A shaker table is carried round its 20 mm orbit by three upright crank shafts that must turn in step. Design the part that holds their lower bearings.

Datum: the first shaft's axis and the mounting face below.

1. Shafts at (0, 0), (−105, 132) and (105, 132). Distances and parallelism must match the plate above, or the cranks bind. Its bearing housings can shift 0.5 mm to suit the shafts before they are tightened.
2. Each shaft has two bearings, 28 mm outside and 8 wide, with a 5 mm spacer between. The lower ring starts 5.5 mm up. The load turns with the shaft, so the outer rings must not creep.
3. A screw with a 15 mm washer clamps each shaft from below.
4. M6 screws come up through a 3 mm floor at (±40, 22) and (±62, 145).
5. A speed sensor sits 30 mm up, centred on (−105, 182), on two M3 screws 20 mm apart in x.
6. Crank discs turn 31.5 mm above the mounting face.
7. Force: up to 290 N in all, rotating at 500 rpm, 55 mm up.
8. 1,500 a year.

If the three bearing seats were separate pieces, every joint between them would add error to the shaft spacing and could tilt a shaft. The housings above can make up for spacing, but not for tilt. One rigid piece, bored in a single set-up, avoids both. Grey iron suits it: it casts the bosses in place, bores cleanly and damps vibration.

The casting is a 10 mm plate with three bosses rising to 30 mm, which clears the crank discs by 1.5 mm. Each boss is 44 mm across at the top, so 8 mm of iron surrounds the 28 mm seat. The seats are bored 0.01 mm under size, which holds the outer rings tight. A 24 mm hole through the floor leaves a lip for the lower ring and lets the shaft's washer and screw through. A circlip groove above the upper ring closes the stack.

A fourth boss lifts the speed sensor to its height. Plate and bosses have draft, with 3 mm fillets at the bosses' feet. The underside is milled first and becomes the reference for boring.

The part in OpenSCAD (millimetres):

```openscad
// Drive base.

$fn = 96;
eps = 0.01;

SHAFTS = [[0, 233], [-105, 365], [105, 365]];  // the driven one, then the idlers
RACE = 28;
RACE_WIDE = 8;
LIP = 24;
RACE_SEAT = RACE - 0.01;
LEAD_IN = 0.5;
BASE_HIGH = 30;
BASE_PLATE = 10;
BASE_STOCK = 2;
WELL = 44;
SEAT = 5.5;
SPACER = 5;
FORK_TAP = 8;
CLIP_SEAT = SEAT + 2 * RACE_WIDE + SPACER;
CLIP = 1.2;  // DIN 472, as is the groove
CLIP_GROOVE = 29.4;
FORK = SHAFTS[1] + [0, 50];
DRAFT = 2;
CORNER = 15;
FILLET = 3;

BASE_HOLES = [for (s = [-1, 1], p = [[40, 255], [62, 378]]) [s * p.x, p.y]];

wells = [for (p = SHAFTS) p - SHAFTS[0]];
fork = FORK - SHAFTS[0];

outline = [
    [22, -32], [138, wells[2].y - 15], [138, wells[2].y + 32],
    [fork.x + 55, wells[2].y + 32], [fork.x + 28, fork.y + 28],
    [fork.x - 33, fork.y + 28], [-138, wells[1].y - 15], [-22, -32]
];

// A counterclockwise outline with its corners rounded to r, then moved inward by inset.
function rounded(points, r, inset, steps = 24) =
    let (n = len(points))
    [for (i = [0:n - 1])
        let (
            a = points[i] - points[(i + n - 1) % n],
            b = points[(i + 1) % n] - points[i],
            start = atan2(a.y, a.x) - 90,
            turn = atan2(cross(a, b), a * b),
            side = sign(turn),
            n1 = [cos(start), sin(start)],
            n2 = [cos(start + turn), sin(start + turn)],
            centre = points[i] - side * r * (n1 + n2) / (1 + n1 * n2)
        )
        for (k = [0:steps])
            let (t = start + turn * k / steps)
            centre + (side * r - inset) * [cos(t), sin(t)]
    ];

// The plate, drafted from the underside of its stock.
module plate() {
    low = rounded(outline, CORNER, BASE_STOCK * tan(DRAFT));
    high = rounded(outline, CORNER, (BASE_STOCK + BASE_PLATE) * tan(DRAFT));
    n = len(low);
    polyhedron(
        points = concat(
            [for (p = low) [p.x, p.y, 0]],
            [for (p = high) [p.x, p.y, BASE_PLATE]]
        ),
        faces = concat(
            [[for (i = [0:n - 1]) i]],
            [[for (i = [n - 1:-1:0]) n + i]],
            [for (i = [0:n - 1]) [i, n + i, n + (i + 1) % n]],
            [for (i = [0:n - 1]) [i, n + (i + 1) % n, (i + 1) % n]]
        ),
        convexity = 4
    );
}

// A drafted boss on the plate, with a fillet around its foot.
module boss(r) {
    high = BASE_HIGH - BASE_PLATE;
    slope = atan(1 / 20);
    x = r + FILLET * (1 - sin(slope)) / cos(slope);
    steps = 24;
    rotate_extrude()
        polygon(concat(
            [[0, BASE_PLATE - 1], [x, BASE_PLATE - 1]],
            [for (k = [0:steps])
                let (t = 270 - (90 - slope) * k / steps)
                [x + FILLET * cos(t), BASE_PLATE + FILLET + FILLET * sin(t)]],
            [[r - high / 20, BASE_HIGH], [0, BASE_HIGH]]
        ));
}

// The casting with its underside and boss tops milled, before boring, about the driven shaft.
module drive_base_casting() {
    plate();
    for (p = wells)
        translate(p) boss(WELL / 2 + 1);
    translate(fork) boss(18);
}

// Lip, race seat, clip groove and lead-in of one well.
module well_bore() {
    seat = RACE_SEAT / 2;
    mouth = RACE / 2 + LEAD_IN;
    groove_top = CLIP_SEAT + CLIP + 0.1;
    rotate_extrude()
        polygon([
            [0, -eps], [LIP / 2, -eps], [LIP / 2, SEAT],
            [seat, SEAT], [seat, CLIP_SEAT],
            [CLIP_GROOVE / 2, CLIP_SEAT], [CLIP_GROOVE / 2, groove_top],
            [seat, groove_top], [seat, BASE_HIGH - (mouth - seat)],
            [mouth + eps, BASE_HIGH + eps], [0, BASE_HIGH + eps]
        ]);
}

// A blind hole down from the origin, with a drill point.
module tapped_hole(d, depth) {
    rotate_extrude()
        polygon([[0, -depth - 0.3 * d], [d / 2, -depth], [d / 2, eps], [0, eps]]);
}

difference() {
    drive_base_casting();
    for (p = wells)
        translate(p) well_bore();
    for (p = BASE_HOLES)
        translate([p.x - SHAFTS[0].x, p.y - SHAFTS[0].y, -1])
            cylinder(d = 6, h = BASE_PLATE + 2);
    for (s = [-1, 1])
        translate([fork.x + s * 10, fork.y, BASE_HIGH])
            tapped_hole(3, FORK_TAP);
}
```
